Behind the beam of a measuring machine, a cable chain rolls to and fro in an open tray. This part covers it from behind and above.

- Datum: the beam's lower front edge; y back, z up, x along the beam from its left end.
- Length between the end plates: 835 mm.
- Tray: its rear wall has its outer face at y 346.5 and its top edge at z -21. It has captive M4 nuts at z -32 and x 97, 307, 517 and 727.
- The chain fills y 287 to 323, up to z 104.
- A cover on the carriage passes above, with its lower edge at z 172.
- Moving leads come out ahead of y 250; that gap stays open from end to end.
- No load but a hand's push. It comes off for service.
- 200 a year, seen from behind.

The job is a wall and a roof, so one sheet with one bend does it: 1.5 mm 5052, laser cut, bent and powder coated. The bend also stiffens the long edge against a hand, but the wall is screwed only at its foot. With nothing else to hold it, and even if the tray doesn't give, 50 N forward at the roof would bend it by 50 × 184³ / (3 × 70,000 × 235) = 6.3 mm, and the moving leads are only 5 mm ahead of the roof. As drawn, a push can put the roof's edge against them. So I ask the end plates' designer for a stop on each plate's inner face, which must be there before the hood is made: a round one, 12 mm in diameter and 12 mm long, on an M4 screw at y 340 and z 150. It stands 0.5 mm ahead of the wall, and the roof, 93 mm deep, carries the push to both ends. It bends by only 50 × 834³ / (48 × 70,000 × 100,500) = 0.09 mm on the way, so about 4.4 mm stays free ahead of its edge. The hood still comes away to the rear.

The wall lies on the outside of the tray's rear wall. It starts at z -45, so it laps the tray by 24 mm and hides the joint. Four M4 screws go in from behind, and the hood comes away without touching the chain.

The roof's top is at z 164. That leaves 8 mm under the passing cover and 58 mm over the chain. It runs forward to y 255 and stops there, behind the moving leads.

At 834 mm it is 1 mm shorter than the space between the end plates, so it drops in without fitting.

CAD program (CadQuery, mm):

```python
"""Beam hood. Here x starts 3 mm to the left of the beam's left end; y and z are as in the brief."""

import cadquery as cq

CLEARANCE = {3: 3.4, 4: 4.5, 5: 5.5, 6: 6.6, 8: 9}

SHEET = 1.5
BEAM_X = (3, 838)
TRAY_RIM = -21
HOOD_BACK = 348  # puts the wall's inner face 0.5 behind the stops that the end plates still need
HOOD_TOP = 164
HOOD_EDGE = 255
HOOD_HOLES = [(x, -32) for x in (100, 310, 520, 730)]

length = BEAM_X[1] - BEAM_X[0] - 1
middle = sum(BEAM_X) / 2
bottom = TRAY_RIM - 24

hood = (
    cq.Workplane("YZ", origin=(BEAM_X[0] + 0.5, 0, 0))
    .polyline([
        (HOOD_BACK, bottom),
        (HOOD_BACK, HOOD_TOP),
        (HOOD_EDGE, HOOD_TOP),
        (HOOD_EDGE, HOOD_TOP - SHEET),
        (HOOD_BACK - SHEET, HOOD_TOP - SHEET),
        (HOOD_BACK - SHEET, bottom),
    ])
    .close()
    .extrude(length)
)

# The bend: inner radius SHEET, outer radius 2 * SHEET
hood = (
    hood.edges("|X")
    .edges(cq.selectors.NearestToPointSelector((middle, HOOD_BACK - SHEET, HOOD_TOP - SHEET)))
    .fillet(SHEET)
)
hood = (
    hood.edges("|X")
    .edges(cq.selectors.NearestToPointSelector((middle, HOOD_BACK, HOOD_TOP)))
    .fillet(2 * SHEET)
)

# Clearance holes for the M4 screws, from the wall's inner face to the back
hood = (
    hood.copyWorkplane(cq.Workplane("XZ", origin=(0, HOOD_BACK - SHEET, 0)))
    .pushPoints(HOOD_HOLES)
    .hole(CLEARANCE[4])
)

result = hood
```
